Two water connections on a pump each need a nut that draws the customer's male M12 × 1 compression fitting on to an 8 mm copper tube. Taking the nut's back face as datum, the tube runs through it and ends 12 mm forward. A brass sealing ring, 10 mm across, 6 mm long and 8.8 mm at its ends, sits on the tube and must be pushed forward by the nut and keep it from falling off. The nut turns freely, slides back 3 mm when loose, and is tightened with a 14 mm spanner. Water is at up to 7 bar. That makes 2,000 nuts a year.

Brass C360 stands water and cuts freely, and hexagon bar brings the 14 mm flats with it. The nut is sawn off, turned and threaded.

It is 12 mm long, so its front is level with the end of the tube. The M12 × 1 thread takes the front 7 mm. Behind it a 45° seat closes down to an 8.3 mm bore, 2 mm long. That bore turns freely on the tube but cannot pass the 10 mm ring, so the ring keeps the nut on.

At the flats, 1 mm of wall remains outside the thread. The water's push is small: 0.7 MPa on 12 mm diameter is 79 N, so tightening is the real load. Both ends are chamfered, and the back has a short round neck.

CAD program (OpenSCAD, mm):

```openscad
// Union nut.

$fn = 96;
eps = 0.01;

FINE_PITCH = 1;
NUT_AF = 14;
NUT_L = 12;
NUT_NECK = 2;
NUT_M = 12;
NUT_BACK = 2;
NUT_THREAD = 7;
NUT_BORE_R = 4.15;

NUT_CORNER_R = NUT_AF / 2 / cos(30) + 0.1;
NUT_FRONT = [[NUT_CORNER_R, NUT_L - 0.8], [NUT_AF / 2 - 0.2, NUT_L]];
NUT_REAR = [
    [NUT_AF / 2 - 1, 0],
    [NUT_AF / 2 - 0.2, 0.8],
    [NUT_AF / 2 - 0.2, NUT_NECK],
    [NUT_CORNER_R, NUT_NECK + 0.8]
];
NUT_CORE_R = (NUT_M - FINE_PITCH) / 2;
NUT_INSIDE = [
    [NUT_CORE_R, NUT_L],
    [NUT_CORE_R, NUT_BACK + NUT_CORE_R - NUT_BORE_R],
    [NUT_BORE_R, NUT_BACK]
];

module turned(profile) {
    rotate_extrude()
        polygon(profile);
}

module nut() {
    difference() {
        intersection() {
            linear_extrude(NUT_L)
                circle(r = NUT_AF / 2 / cos(30), $fn = 6);
            turned(concat([[NUT_BORE_R, 0]], NUT_REAR, NUT_FRONT, NUT_INSIDE));
        }
        translate([0, 0, NUT_L - NUT_THREAD])
            cylinder(h = NUT_THREAD + eps, r = NUT_M / 2);
    }
}

nut();
```
